Fingers and dirt must stay out of a chain drive that runs on the outer face of an upright cheek, close to the floor. Take that face and the wheel's axis, 75 mm above the floor, as datums. The chain is 54 mm high, reaches 27.4 mm out, and runs to a motor axis 119 mm ahead that shifts 3 mm each way for tension. The motor's four M6 socket screws, on a 66.5 mm square, and the chain's lower run must be reachable with the cover on. With the wheel removed, the cover must come off past a 64 mm shaft flange. Behind that flange the sprocket's 34 mm hub reaches 43 mm out. The tyre's inner face is 45 mm out. Round the axis a 90 mm bearing flange stands 6 mm proud; 47.5 mm behind the axis a fixed plate closes the end. The cheek has M5 threads 56 mm above the axis, 75 and 145 mm ahead. 300 a year.

Nothing loads this cover but knocks, so 2 mm DC01 sheet is enough, laser-cut, folded and powder-coated.

Its outer wall stands 34 to 36 mm from the cheek: 6.6 mm outside the chain's pins and 9 mm inside the tyre. Roof, floor lip and front end all fold inward, so nothing hooks behind the chain and the cover pulls straight off. A 66 mm hole lets it pass the 64 mm flange.

The foot lies on the cheek and takes two M5 screws. It ends 60 mm ahead of the axis, before the bearing flange, which rises to the roof's height and falls to the lip's.

Four slots, 8 mm wide and 14 mm long, follow the motor's screws through their travel and admit a 5 mm key. A 6 mm hole sits just above the lower run, for oil. The rear stays open and stops 0.5 mm from the fixed plate.

Floor lip, front end and the roof behind the foot run in to 4 mm from the cheek. The chain is about 20 mm behind them; ISO 13857 asks for 80 mm behind a slot of 9 mm, but for only 2 mm behind one of 4 mm. For 15 mm each side of the axis roof and lip do stop 9 mm short, to clear the bearing flange. The flange itself leaves less than 5 mm open there, which asks for 10 mm.

The 66 mm hole alone would stay open 16 mm all round the sprocket's hub. Two half rings of the same 2 mm sheet, 38 mm inside and 84 mm outside, close it to 2 mm. Once the cover is on, they slip in behind the shaft flange, where at least 7 mm is free, and each takes two M3 x 6 button-head screws. The threads are in the cover's wall, on a 53 mm square, tapped after coating. Felt 3 mm thick, 34 mm inside and 60 mm outside, is glued on the half rings' outer face and wipes the hub, against dirt. To take the cover off, the half rings come off first.

Oblong rubber plugs close the four slots, since the chain runs 9 mm behind them and a slot 8 mm wide asks for 20 mm. A fifth, round plug keeps dirt out of the oil hole. No plug may reach more than 5 mm inside the wall, because the chain's pins run 6.6 mm from it.

Dirt would still pass the 4 mm gap. Soft nitrile foam strip, 10 mm wide and 4 mm thick, is glued inside along the edges and stands 5 mm past them, so that it presses on cheek and bearing flange. The same strip covers the 3 mm slits at the front end's two corners.

The part in FreeCAD (millimetres):

```python
"""Chain guard. X runs rearward from the wheel's axis and Z up from the floor; the cheek's outer face lies at Y = 50."""

import math
import FreeCAD as App
import Part
from FreeCAD import Vector

SKIN = 2  # sheet thickness, and the inside radius of its bends
HEAVY_T = 8
DRIVE_D = 150
AXLE_Z = DRIVE_D / 2
CHEEK_Y = 42
CHEEK_OUT = CHEEK_Y + HEAVY_T
CHEEK_Z = (28, 122, 138)  # foot, waist, shoulder
HOUSING_FLANGE = CHEEK_OUT + 6
TEETH = 15
CHAIN_PITCH = 9.525
LINKS = 40
PITCH_R = CHAIN_PITCH / 2 / math.sin(math.pi / TEETH)
CENTRES = (LINKS - TEETH) / 2 * CHAIN_PITCH
SHAFT_FLANGE_D = 64
MOTOR_SCREWS = 66.5  # square pitch
TENSION = 3  # each way, in the motor's slots
GUARD_X = (-164, -60, 47)  # front end, end of its foot, rear end
GUARD_Y, GUARD_Z = 84, (30, 120)
GUARD_KEY_HOLE, GUARD_OIL_HOLE = 8, (-100, 6)
GUARD_SCREWS = [(x, 131) for x in (-145, -75)]
GUARD_GAP, GUARD_NOTCH = 4, 15  # to the cheek, narrow enough for fingers; half the length that is cut back at the axle housing
GUARD_RING_SCREWS = 53  # square pitch
METRIC = {
    3: (0.5, 3.4, 5.5, 5.7, 1.65, 2.5, 5.5, 2.4),
    4: (0.7, 4.5, 7, 7.6, 2.2, 3, 7, 3.2),
    5: (0.8, 5.5, 8.5, 9.5, 2.75, 4, 8, 4.7),
    6: (1, 6.6, 10, 10.5, 3.3, 5, 10, 5.2),
    8: (1.25, 9, 13, 14, 4.4, 6, 13, 6.8),
    10: (1.5, 11, 16, 17.5, 5.5, 8, 16, 8.4),
    12: (1.75, 13.5, 18, 21, 6.6, 10, 18, 10.8),
}
UP = Vector(0, 0, 1)
AFT = Vector(1, 0, 0)
LEFT = Vector(0, 1, 0)


def clear(d):
    """Radius of the clearance hole for a screw."""
    return METRIC[d][1] / 2


def grid(dx, dy, at=(0, 0)):
    """The corners of a rectangle; a row of two if one side is 0."""
    return sorted({(at[0] + i * dx / 2, at[1] + j * dy / 2) for i in (-1, 1) for j in (-1, 1)})


def strip(points, t, radius, normal):
    """Section of a sheet with square bends: the points follow one face, the metal lies to their left seen against the normal, the radius is the inside one."""
    face = [Vector(*p) for p in points]
    left = [normal.cross(b - a).normalize() for a, b in zip(face, face[1:])]
    back = [p + (a + b) * (t / (1 + a.dot(b))) for p, a, b in zip(face, left[:1] + left, left + left[-1:])]
    face_r, back_r = [0] * len(face), [0] * len(face)
    for k in range(1, len(face) - 1):
        inside_back = left[k - 1].cross(left[k]).dot(normal) > 0
        face_r[k], back_r[k] = (radius + t, radius) if inside_back else (radius, radius + t)

    corners = face + back[::-1]
    radii = face_r + back_r[::-1]
    starts, ends, arcs = [], [], []
    for i, (p, r) in enumerate(zip(corners, radii)):
        a = (corners[i - 1] - p).normalize()
        b = (corners[(i + 1) % len(corners)] - p).normalize()
        starts.append(p + a * r)
        ends.append(p + b * r)
        arcs.append(p + (a + b) * (r * (1 - math.sqrt(0.5))))
    edges = []
    for i, r in enumerate(radii):
        edges.append(Part.LineSegment(ends[i - 1], starts[i]).toShape())
        if r:
            edges.append(Part.Arc(starts[i], arcs[i], ends[i]).toShape())
    return Part.Face(Part.Wire(edges))


def hole(x, z, r, y):
    """Cutter for a round hole through the sheet whose inner face lies at y."""
    return Part.makeCylinder(r, 3 * SKIN, Vector(x, y - SKIN, z), LEFT)


def slot(x, z, length, d, y):
    """Cutter for a slot along X, its length between the centres of its ends."""
    a, r, y = length / 2, d / 2, y - SKIN
    p1, p2 = Vector(x - a, y, z - r), Vector(x + a, y, z - r)
    p3, p4 = Vector(x + a, y, z + r), Vector(x - a, y, z + r)
    outline = Part.Wire([
        Part.LineSegment(p1, p2).toShape(),
        Part.Arc(p2, Vector(x + a + r, y, z), p3).toShape(),
        Part.LineSegment(p3, p4).toShape(),
        Part.Arc(p4, Vector(x - a - r, y, z), p1).toShape(),
    ])
    return Part.Face(outline).extrude(LEFT * (3 * SKIN))


front, step, rear = GUARD_X
(bottom, top), lip = GUARD_Z, CHEEK_OUT + GUARD_GAP

section = [(CHEEK_OUT, CHEEK_Z[2]), (CHEEK_OUT, top), (GUARD_Y, top), (GUARD_Y, bottom), (lip, bottom)]
guard = strip([(front, y, z) for y, z in section], SKIN, SKIN, AFT).extrude(AFT * (rear - front))
section = [(front - SKIN, lip), (front - SKIN, GUARD_Y), (front + SKIN, GUARD_Y)]
end = strip([(x, y, bottom + SKIN) for x, y in section], SKIN, SKIN, UP).extrude(UP * (top - bottom - 2 * SKIN))
guard = guard.fuse(end).removeSplitter()

# behind the foot the roof ends where the lip does
guard = guard.cut(Part.makeBox(rear - step, lip, CHEEK_Z[2], Vector(step, 0, 0)))
# clear of the axle housing
guard = guard.cut(Part.makeBox(2 * GUARD_NOTCH, HOUSING_FLANGE + 3, CHEEK_Z[2], Vector(-GUARD_NOTCH, 0, 0)))

# it comes straight off over the shaft's flange
holes = [hole(0, AXLE_Z, SHAFT_FLANGE_D / 2 + 1, GUARD_Y)]
# M3 threads, drawn at their full 3 mm, for the half rings round the sprocket's hub
holes += [hole(x, z, 1.5, GUARD_Y) for x, z in grid(GUARD_RING_SCREWS, GUARD_RING_SCREWS, (0, AXLE_Z))]
# the chain is tensioned and oiled with the guard on; rubber plugs close slots and oil hole
holes += [slot(x, z, 2 * TENSION, GUARD_KEY_HOLE, GUARD_Y) for x, z in grid(MOTOR_SCREWS, MOTOR_SCREWS, (-CENTRES, AXLE_Z))]
holes.append(hole(GUARD_OIL_HOLE[0], AXLE_Z - PITCH_R + GUARD_OIL_HOLE[1], GUARD_OIL_HOLE[1] / 2, GUARD_Y))
holes += [hole(x, z, clear(5), CHEEK_OUT) for x, z in GUARD_SCREWS]
for cutter in holes:
    guard = guard.cut(cutter)

result = guard.removeSplitter()
Part.show(result)
```
